We need a fixed, gear-shaped base that carries a clock's turning ornamental wheels and looks like part of them: 20,000 a year, for indoor use. Datum: the clock's axis and the face of the disc behind (z = 0), seen from the front.

Four axles with 5.8 mm journals turn in it at (0, 75), (70.5, −25.7), (−49.7, −24.8) and (−89.9, −44.8). Their heads end at z = 4.5 and their wheels start at z = 15; leave 0.2 to 0.6 mm of end play. Wheel loads are about 1 N at 4 to 8 rpm.

A movement 55.6 mm square comes from behind, its face at z = 8.5 under a 1 mm washer. Its M8 bush passes through, and a 10.8 mm sleeve stands round it from z = 11.5. The central wheel starts at z = 15.

Screws, 2.9 mm, come from behind at (−100, −15), (−70, −70) and (85, −36), reaching z = 8.5. The disc has a 14 mm hole at (0, −32), with room for a gate stub. Stay inside radius 148 and clear of a fixed ornament on the dial, 145 mm across at (146.5, 94.5).

One ABS moulding holds all the bearings at their centres, which separate brackets would not do as well. It is sprayed gold. Its outline is three toothed lobes, 99, 134 and 155 mm across, joined into one shell 12 mm high. The furthest teeth reach 142.5 mm from the axis.

The shell is hollow from behind, with 1.8 mm walls and a 2 mm floor, so that it cools evenly. The raised rim round the floor stands only 0.5 mm above it, which makes it 2.5 mm thick over the hollow, a quarter more than the floor and about as much as is usual in ABS. A rim 2 mm high would be 4 mm thick, twice the floor, and would sink on the visible face. The teeth are level with the rim and hollow up to z = 10, so their faces are 2 mm thick like the floor. Windows through the floor, each with its own wall, give the lobes spokes. They stay clear of the movement.

Each axle boss runs from z = 4.7 to 14.8, which leaves 0.4 mm of end play and a bearing 10.1 mm long. The bores are 6 mm at the front and widen slightly toward the back with the core's draft. A central boss locates the sleeve in an 11 mm bore.

Three bosses with 2.2 mm pilots take the screws. The mould is fed through a post behind the floor, so the visible face has no gate mark.

The part in CadQuery (millimetres):

```python
"""Gear base. Three toothed lobes in one shell, open toward the disc on z = 0."""

import cadquery as cq
from math import cos, radians, sin, tan


def polar(r, angle, about=(0, 0)):
    return about[0] + r * cos(radians(angle)), about[1] + r * sin(radians(angle))


SEAT_FIT = 0.5
MODULE = 1.5
END_GAP = 0.2
DRAFT = 1
FINE_DRAFT = 0.5
WHEEL_Z, SMALL_Z, IDLER_Z = 50, 36, 24
TOP_WAY, RIGHT_WAY, LEFT_WAY = 90, -20, 206.5
TOP_AT, RIGHT_AT = polar(MODULE * WHEEL_Z, TOP_WAY), polar(MODULE * WHEEL_Z, RIGHT_WAY)
IDLER_AT = polar(MODULE * (WHEEL_Z + IDLER_Z) / 2, LEFT_WAY)
SMALL_AT = polar(MODULE * (IDLER_Z + SMALL_Z) / 2, LEFT_WAY, IDLER_AT)
AXLES_AT = [TOP_AT, RIGHT_AT, IDLER_AT, SMALL_AT]
WHEEL_LEVEL = 15
BEARING_D = 6
SUN_BORE_D = 11
BUSH_HOLE_D = 8.2
AXLE_FOOT = 4.5
SLEEVE_FOOT = 11.5
BASE_H, FLOOR_H, BASE_WALL, FLOOR_T = 12, 11.5, 1.8, 2  # a higher rim would be too thick over the hollow, and sink
LEFT_AT = polar(65, LEFT_WAY)
LOBES = [  # centre, radius of the sunk floor, teeth
    (TOP_AT, 40.5, dict(root=44.5, tip=49.5, foot=7.5, land=3.5, count=23, first=-39, shown=17)),
    (RIGHT_AT, 54.5, dict(root=59.5, tip=67, foot=10, land=6, count=25, first=223, shown=18)),
    (LEFT_AT, 67, dict(root=71, tip=77.5, foot=9.5, land=6.5, count=30, first=89, shown=21)),
]
BRIDGE = [TOP_AT, (-40, 49), (-47, 46), LEFT_AT, (4, -65), (24, -65), RIGHT_AT, (48, 27), (36, 45)]
SUNK_MIDDLE = [TOP_AT, (-34, 38), LEFT_AT, (4, -56), (11, -61), (13, -67), (18, -66), (25, -59), RIGHT_AT, (46, 31), (42, 40), (30, 40)]
TOP_WINDOWS = dict(r=36, count=5, first=60, spoke=8, blend=8)
RIGHT_WINDOWS = dict(r=48, count=4, first=54, spoke=9, blend=30)
LEFT_WINDOW_R = 60.5
LEFT_WINDOWS = [  # about the lobe's centre: from the rim, round the inner corners, to the rim
    [(-60, 24), (-20, 22), (-27, 41), (-38, 54)],
    [(-24, 61), (-14, 37), (16, 34), (32, 57)],
    [(30, -60), (19, -35), (1, -41), (-12, -64)],
    [(63, -16), (38, -17), (26, -33), (43, -52)],
]
LEFT_WINDOW_BLEND = 9
BASE_SCREWS = [(-100, -15), (-70, -70), (85, -36)]
BOSS_D, BOSS_PILOT_D, BEARING_BOSS_D, CENTRE_BOSS_D, FEED_AT, FEED_D = 6.2, 2.2, 9.6, 14.5, (0, -32), 3
MOVEMENT_W = 55.6
MOVEMENT_CORNER = 4


def cogs(root, tip, foot, land, count, first, shown, inset=0):
    """Ornamental straight-sided teeth, reaching a little into their ring; with inset, the hollows behind them."""
    lean = (foot - land) / 2 / (tip - root)
    half = lambda r: land / 2 + lean * (tip - r) - inset
    inner, outer = root - 2.4, tip - inset
    tooth = [(inner, -half(inner)), (outer, -half(outer)), (outer, half(outer)), (inner, half(inner))]
    turns = [cq.Location((0, 0, 0), (0, 0, 1), first + 360 * k / count) for k in range(shown)]
    return cq.Sketch().push(turns).polygon(tooth + tooth[:1]).reset()


def sectors(r, count, first, spoke, blend):
    """The openings of a spoked wheel."""
    return (
        cq.Sketch()
        .circle(r)
        .parray(r / 2, first, 360, count)
        .rect(r + 2, spoke, mode="s")
        .reset()
        .vertices(cq.selectors.BoxSelector((-r / 3, -r / 3, -1), (r / 3, r / 3, 1)))
        .fillet(blend)
        .reset()
    )


def posts(places, d, root, tip):
    """Drafted bosses, d across at their root."""
    slim = d / 2 - abs(tip - root) * tan(radians(DRAFT))
    radii = (d / 2, slim) if tip > root else (slim, d / 2)
    return [cq.Solid.makeCone(*radii, abs(tip - root), cq.Vector(*place, min(root, tip))) for place in places]


def bores(places, d, tip, root):
    """Holes as drafted core pins leave them, d across at the pin's tip."""
    wide = d / 2 + abs(tip - root) * tan(radians(FINE_DRAFT))
    radii = (wide, d / 2) if tip > root else (d / 2, wide)
    return [cq.Solid.makeCone(*radii, abs(tip - root), cq.Vector(*place, min(root, tip))) for place in places]


def hanging(sketch, top):
    """Drafted prisms that narrow from top down to z = 0."""
    return cq.Workplane().placeSketch(sketch).extrude(top, taper=DRAFT).mirror("XY", (0, 0, top / 2))


def base_windows():
    left = cq.Sketch()
    for corners in LEFT_WINDOWS:
        beyond = tuple(0.8 * (a + b) for a, b in zip(corners[0], corners[-1]))
        left.polygon([*corners, beyond, corners[0]])
    left.circle(LEFT_WINDOW_R, mode="i")
    # the inner corners lie within 45 of the lobe's axes, those on the rim outside
    left.vertices(cq.selectors.BoxSelector((-45, -45, -1), (45, 45, 1))).fillet(LEFT_WINDOW_BLEND).reset()

    windows = cq.Sketch()
    for place, shape in ((TOP_AT, sectors(**TOP_WINDOWS)), (RIGHT_AT, sectors(**RIGHT_WINDOWS)), (LEFT_AT, left)):
        windows.push([place]).face(shape).reset()
    room = MOVEMENT_W + 2 * (SEAT_FIT + BASE_WALL)  # the movement lies under the sun wheel
    movement = cq.Sketch().rect(room, room).vertices().fillet(MOVEMENT_CORNER + BASE_WALL).reset()
    return windows.face(movement, mode="s")


def base_bores():
    return bores([(0, 0)], BUSH_HOLE_D, SLEEVE_FOOT, 0) + bores(AXLES_AT, BEARING_D, WHEEL_LEVEL - END_GAP, AXLE_FOOT + END_GAP)


windows, roof, collar = base_windows(), FLOOR_H - FLOOR_T, WHEEL_LEVEL - END_GAP

plate = cq.Sketch().polygon(BRIDGE + BRIDGE[:1])
sunk = cq.Sketch().polygon(SUNK_MIDDLE + SUNK_MIDDLE[:1])
for centre, sunk_r, teeth in LOBES:
    plate.push([centre]).circle(teeth["root"]).reset()
    sunk.push([centre]).circle(sunk_r).reset()
plate.clean()
sunk.clean()

outline = cq.Sketch().face(plate)
tooth_hollows = cq.Sketch()
for centre, _, teeth in LOBES:
    outline.push([centre]).face(cogs(**teeth)).reset()
    tooth_hollows.push([centre]).face(cogs(**teeth, inset=BASE_WALL)).reset()
outline.clean()

# hollow from behind, with a wall round each window
plate_hollow = cq.Sketch()
for face in plate:
    for wire in face.outerWire().offset2D(-BASE_WALL, "intersection"):
        plate_hollow.face(wire)
window_walls = cq.Sketch()
for window in windows:
    for wire in window.outerWire().offset2D(BASE_WALL):
        window_walls.face(wire)
window_walls.clean()
hollow = (
    cq.Workplane()
    .placeSketch(plate_hollow)
    .extrude(roof, taper=DRAFT)
    .union(cq.Workplane().placeSketch(tooth_hollows).extrude(BASE_H - FLOOR_T, taper=DRAFT))
    .cut(hanging(window_walls, FLOOR_H))
)

bosses = [
    *posts([(0, 0)], CENTRE_BOSS_D, FLOOR_H, collar),
    *posts(AXLES_AT, BEARING_BOSS_D, FLOOR_H, collar), *posts(AXLES_AT, BEARING_BOSS_D, roof, AXLE_FOOT + END_GAP),
    *posts(BASE_SCREWS, BOSS_D, roof, 0), *posts([FEED_AT], FEED_D, roof, 0),
]
holes = base_bores() + bores(BASE_SCREWS, BOSS_PILOT_D, roof, 0)

base = (
    cq.Workplane()
    .placeSketch(outline)
    .extrude(BASE_H, taper=DRAFT)
    .cut(cq.Workplane(origin=(0, 0, FLOOR_H)).placeSketch(sunk).extrude(BASE_H - FLOOR_H))
    .cut(hollow)
    .cut(hanging(windows, FLOOR_H))
    .union(cq.Compound.makeCompound(bosses))
    .cut(cq.Compound.makeCompound(holes))
    .cut(cq.Workplane(origin=(0, 0, SLEEVE_FOOT)).circle(SUN_BORE_D / 2).extrude(collar - SLEEVE_FOOT))
)

result = base
```
